Four of these rollers (120,000 a year) carry the soft scrubbing mats of a pool cleaner, turning at 95 rpm under water with up to 2.2 N m if one jams. Along the roller's axis from the machine's centre plane, a fixed round stub 44.6 mm across carries the inner end from 3.2 to 13.5 mm; at the outer end a pinion's 16 mm square, with 4 mm corners, narrows by 0.6° a side as it reaches from 129 in to 116 mm, and is held by a 4.2 mm screw on the axis. The mat wraps round from 5 to 126 mm, is 2.5 mm thick and has blades whose tips stand 21 mm above its inside at the inner end and 22.3 mm at the outer, and must run at a radius of 45.5 mm; it has darts with 3.4 mm necks 5 mm either side of its seam, at 20, 50, 80 and 110 mm, and five 4 mm wear holes 60° from the seam, at 53 and 108 mm on one side and 15, 70 and 117 mm on the other. Trapped air would upset the machine's trim.

Subtracting the blades leaves a radius of 24.5 mm at the inner end and 23.2 mm at the outer, so the core is a tube that starts at 49 mm and narrows outward. PP is light, stands pool water and moulds well round one long core pin; the tube tapers by 0.6° a side to let go of it.

With a 2 mm wall the open end is 45 mm inside and runs straight on the stub. The other end has a wall with a square socket 13 mm deep, and behind it a boss for the screw. The square takes the torque, so the screw only clamps.

The mat must not slip round. A rib 1.6 mm wide and 2 mm high stands in its seam, both edges butt against it, and eight 3.6 mm holes take the darts.

Eight 7.5 mm holes in the end wall and 6 mm windows behind the wear holes let the tube flood and drain. A shallow groove in the socket's floor leaves room for a moulding scar on the square's end.

The part in build123d (millimetres):

```python
"""Brush core. It runs on the centre support, and takes the pinion's square at its outer end. It floods and drains through its end wall and the wear holes."""

from math import acos, copysign, cos, radians, sin, sqrt, tan
from build123d import *

DRAFT = tan(radians(1))
LOW_DRAFT = tan(radians(0.6))  # ribs, bores and deep hidden walls
SIDES = (1, -1)  # of the mat's seam
MAT_OUT = 126
MAT_WALL = 2.5
WEAR_HOLES = [(330, 53), (330, 108), (210, 15), (210, 70), (210, 117)]  # angle, z
MAT_DARTS, DART_OFFSET = (20, 50, 80, 110), 5
CORE_R = 24.5
CORE_IN = 3.5
CORE_OUT = 129
SQUARE = 16
CORE_WALL, SOCKET_FLOOR, FLOOD_HOLES = 2, CORE_OUT - 13, (17, 7.5)  # radius and diameter
PINION_GATE = 5.2  # the radius at which it lies on the square end
DART_HOLE = 3.6


def corners(points, grow=0):
    """A counter-clockwise outline of (x, y) or (x, y, radius), moved outward by grow."""
    moved = []
    for a, b, c in zip([points[-1], *points], points, [*points[1:], points[0]]):
        p, u, v = Vector(*b[:2]), (Vector(*b[:2]) - Vector(*a[:2])).normalized(), (Vector(*c[:2]) - Vector(*b[:2])).normalized()
        turn = u.cross(v).Z
        if abs(turn) > 1e-9:
            radius = max(b[2] + grow * (1 if turn > 0 else -1), 0.3) if len(b) > 2 else 0
            moved.append((p + Vector(u.Y + v.Y, -u.X - v.X) * (grow / (1 + u.dot(v))), u, v, radius))
    return moved


def outline(points, grow=0):
    runs = []
    for p, u, v, radius in corners(points, grow):
        half = acos(u.dot(v)) / 2
        runs.append((p - u * radius * tan(half), p + (v - u).normalized() * radius * (1 / cos(half) - 1), p + v * radius * tan(half)))
    edges = []
    for (a, m, b), after in zip(runs, [*runs[1:], runs[0]]):
        edges += [Edge.make_three_point_arc(a, m, b)] if (a - b).length > 1e-6 else []
        edges += [Edge.make_line(b, after[0])] if (b - after[0]).length > 1e-6 else []
    return Wire(edges)


def oblong(x0, x1, y0, y1, radius=0):
    return [(x, y, radius)[: 3 if radius else 2] for x, y in ((x0, y0), (x1, y0), (x1, y1), (x0, y1))]


def prism(points, z0, z1, grow=0, draft=0, on=Plane.XY):
    """An outline drawn from z0 to z1. With draft it narrows on the way."""
    first = outline(points, grow).moved(Pos(0, 0, z0))
    if not draft:
        return on * Solid.extrude(Face(first), (0, 0, z1 - z0))
    return on * Solid.make_loft([first, outline(points, grow - draft * abs(z1 - z0)).moved(Pos(0, 0, z1))], ruled=True)


def post(x, y, z0, z1, d, draft=0, on=Plane.XY):
    """A round pin from z0 to z1, d across at z1; with draft it is wider at z0."""
    foot, height = Plane((x, y, z0), z_dir=(0, 0, 1 if z1 > z0 else -1)), abs(z1 - z0)
    return on * (Solid.make_cone(d / 2 + draft * height, d / 2, height, foot) if draft else Solid.make_cylinder(d / 2, height, foot))


def pilot(x, y, mouth, floor, screw, on=Plane.XY):
    """The cored hole for a thread-forming screw."""
    return post(x, y, mouth, floor, 0.8 * screw - 2 * LOW_DRAFT * abs(floor - mouth), LOW_DRAFT, on)


def turned(profile, x=0, y=0):
    """A profile of (radius, z) or (radius, z, fillet), revolved about an upright axis."""
    return Solid.revolve(Plane.XZ * Face(outline(profile)), 360, Axis.Z).moved(Pos(x, y))


def square_end(grow, past=0):
    return prism(oblong(-SQUARE / 2, SQUARE / 2, -SQUARE / 2, SQUARE / 2, 4), CORE_OUT + past, SOCKET_FLOOR - max(grow - 0.1, 0), grow, LOW_DRAFT)


def core_r(z):
    return CORE_R - LOW_DRAFT * (z - CORE_IN)


def core_cone(grow, z0, z1):
    return post(0, 0, z0, z1, 2 * (core_r(z1) + grow), LOW_DRAFT)


def on_seam(z, side=0):
    """The plane on the core's wall at the mat's seam, or at a dart beside it; its Z points outward."""
    return Plane((side * DART_OFFSET, -sqrt(core_r(z) ** 2 - (side * DART_OFFSET) ** 2), z), x_dir=(1, 0, 0), z_dir=(0, -1, 0))


def seam_key(grow):
    """The rib on the core against which both edges of the mat butt; it drives the mat."""
    at = lambda z: outline(oblong(-0.8, 0.8, -core_r(z) - MAT_WALL + 0.5 - 5 * bool(grow), -core_r(z) + 1), grow).moved(Pos(0, 0, z))
    return Solid.make_loft([at(CORE_IN), at(MAT_OUT + 5 * grow)], ruled=True)


def core_windows():
    """They lie behind the mat's wear holes."""
    return [post(core_r(z) * sin(radians(angle)) * 0.96, z, 12 * k, 30 * k, 6, on=Plane.YZ) for angle, z in WEAR_HOLES for k in [copysign(1, cos(radians(angle)))]]


def dart_holes():
    return [post(0, 0, -4, 3, DART_HOLE, on=on_seam(z, s)) for z in MAT_DARTS for s in SIDES]


with BuildPart() as core:
    add([core_cone(0, CORE_IN, CORE_OUT), seam_key(0)])
    add(core_cone(-CORE_WALL, CORE_IN, CORE_OUT - 2.2), mode=Mode.SUBTRACT)
    add([square_end(2.3, -1), post(0, 0, SOCKET_FLOOR - 1, SOCKET_FLOOR - 15, 8.4, DRAFT)])
    add([square_end(0.08), pilot(0, 0, SOCKET_FLOOR, SOCKET_FLOOR - 15, 4.2), *core_windows(), *dart_holes()], mode=Mode.SUBTRACT)
    groove = [(PINION_GATE + s * half, SOCKET_FLOOR - depth) for s, half, depth in ((-1, 1.7, 0), (-1, 1.4, 0.7), (1, 1.4, 0.7), (1, 1.7, 0))]
    add(turned(groove), mode=Mode.SUBTRACT)  # clears the scar of the pinion's gate
    with BuildSketch(Plane.XY.offset(CORE_OUT)):
        with PolarLocations(FLOOD_HOLES[0], 8, 22.5):
            Circle(FLOOD_HOLES[1] / 2)
    extrude(amount=-3, mode=Mode.SUBTRACT)

result = core.part
```
